Operators of a vacuum pump open a hand valve to admit air when the food is moist. The valve stands on a hollow stem, which also contains the seat of a non-return ball. Datum: top of the copper washer on the cylinder, z up.
- Cylinder: M14×1.5 thread, 12 deep; the washer on it is 14 × 18 × 1.5.
- Hand valve: M10×1 female, 7 deep, its lower face at z 63.
- Ball: Ø6, pushed up from below by a Ø6 spring. Shut, its centre is at z 5.76; it drops 2 mm to open, and air must pass round it.
- Cooling ribs rise to z 22.5 beside the stem and leave Ø20 free. It is tightened with a socket.
- Humid air from above, oil mist from below.
- Make 3,000 a year.

A socket cannot get down between the ribs, so the 17 mm hexagon runs up to z 36 and offers 13.5 mm above them. The stem is turned from hexagon bar, which supplies the flats without milling. Above them it narrows to Ø12. Brass C360 cuts easily and does not rust in humid air.

The ball seats on a sharp edge, where a Ø4 hole meets the flat end of a Ø8 bore at z 8. A Ø6 ball touches that edge with its centre 2.24 lower, at 5.76. A flat-ended drill leaves the edge clean, and no separate seat is needed. The Ø8 bore leaves 1 mm round the ball, or 22 mm² for the air, more than the 12.6 of the hole above.

The air way is drilled from both ends, Ø4 from below and Ø5 from above, meeting at z 28. Both threads end in a relief groove, so that the shoulders seat fully on washer and valve.

The part in FreeCAD (millimetres):

```python
"""Ballast stem."""

from math import cos, pi, radians, sin, tan

import FreeCAD as App
import Part
from FreeCAD import Vector

DRILL_POINT = 140
THREAD_RELIEF = 1.6  # pitches, in width and off the diameter
OIL_THREAD = (10, 1)
UNION_THREAD = (14, 1.5)
AIR_WAY_D = 5
STAND_L = 63
CHECK_BORE = 8
CHECK_SEAT = 8
STAND_BORE = 4
STAND_D, STAND_FLATS, STAND_HEX_L, STAND_THREADS, STAND_STEP = 12, 17, 36, (11, 6.5), 28  # the hexagon rises over the cylinder's ribs, for a socket
Z = Vector(0, 0, 1)
O = Vector(0, 0, 0)


def drill(at, way, d, depth):
    return Part.makeCylinder(d / 2, depth, at, way)


def blind_hole(top, bottom, d):
    """A hole down the Z axis, ending in the drill's point."""
    point = d / 2 / tan(radians(DRILL_POINT / 2))
    return turned([(top, 0), (top, d / 2), (bottom, d / 2), (bottom - point, 0)])


def turned(profile):
    """Revolves (length, radius) corners about Z."""
    corners = [Vector(r, 0, z) for z, r in profile]
    section = Part.Face(Part.makePolygon(corners + corners[:1]))
    return section.revolve(O, Z, 360)


def threaded_end(size, tip, shoulder):
    """An outside thread as (length, radius) corners, from its chamfered tip."""
    r, edge = size[0] / 2, round(0.7 * size[1], 1)
    return [(tip, r - edge), (tip + (edge if shoulder > tip else -edge), r), (shoulder, r)]


def hexagon_face(flats, at, way):
    """The chamfer of 30 degrees on a hexagon that lies along way from this face."""
    return [(at, 0.48 * flats), (at + way * 0.07 * flats, 0.6 * flats)]


def from_hexagon_bar(flats, lower, upper):
    bottom, top = lower[0][0], upper[0][0]
    r = flats / 2 / cos(pi / 6)
    corners = [Vector(r * cos(k * pi / 3), r * sin(k * pi / 3), bottom) for k in range(6)]
    section = Part.Face(Part.makePolygon(corners + corners[:1]))
    bar = section.extrude(Z * (top - bottom))
    return bar.common(turned([(bottom, 0), *lower, *reversed(upper), (top, 0)]))


def relief(size):
    return round(THREAD_RELIEF * size[1], 1)


def thread_relief(size, shoulder, way):
    at, width = Z * shoulder, relief(size)
    outer = Part.makeCylinder((size[0] + 1) / 2, width, at, Z * way)
    return outer.cut(Part.makeCylinder((size[0] - width) / 2, width, at, Z * way))


def ballast_stem_ends():
    """The lower and the upper end, each from its tip to the corners of the hexagon."""
    collar = STAND_HEX_L + 2
    return ([*threaded_end(UNION_THREAD, -STAND_THREADS[0], 0), *hexagon_face(STAND_FLATS, 0, 1)],
            [*threaded_end(OIL_THREAD, STAND_L + STAND_THREADS[1], STAND_L), (STAND_L, STAND_D / 2), (collar + 2, STAND_D / 2), (collar, STAND_D / 2 + 1), (STAND_HEX_L, STAND_D / 2 + 1),
             *hexagon_face(STAND_FLATS, STAND_HEX_L, -1)])


# Holds the one-way ball, and carries the hand valve
stem = from_hexagon_bar(STAND_FLATS, *ballast_stem_ends())
stem = stem.cut(thread_relief(UNION_THREAD, 0, -1))
stem = stem.cut(thread_relief(OIL_THREAD, STAND_L, 1))
stem = stem.cut(drill(Z * CHECK_SEAT, -Z, CHECK_BORE, STAND_L))
stem = stem.cut(drill(O, Z, STAND_BORE, STAND_STEP))
stem = stem.cut(blind_hole(2 * STAND_L, STAND_STEP, AIR_WAY_D))

result = stem.removeSplitter()
Part.show(result)
```
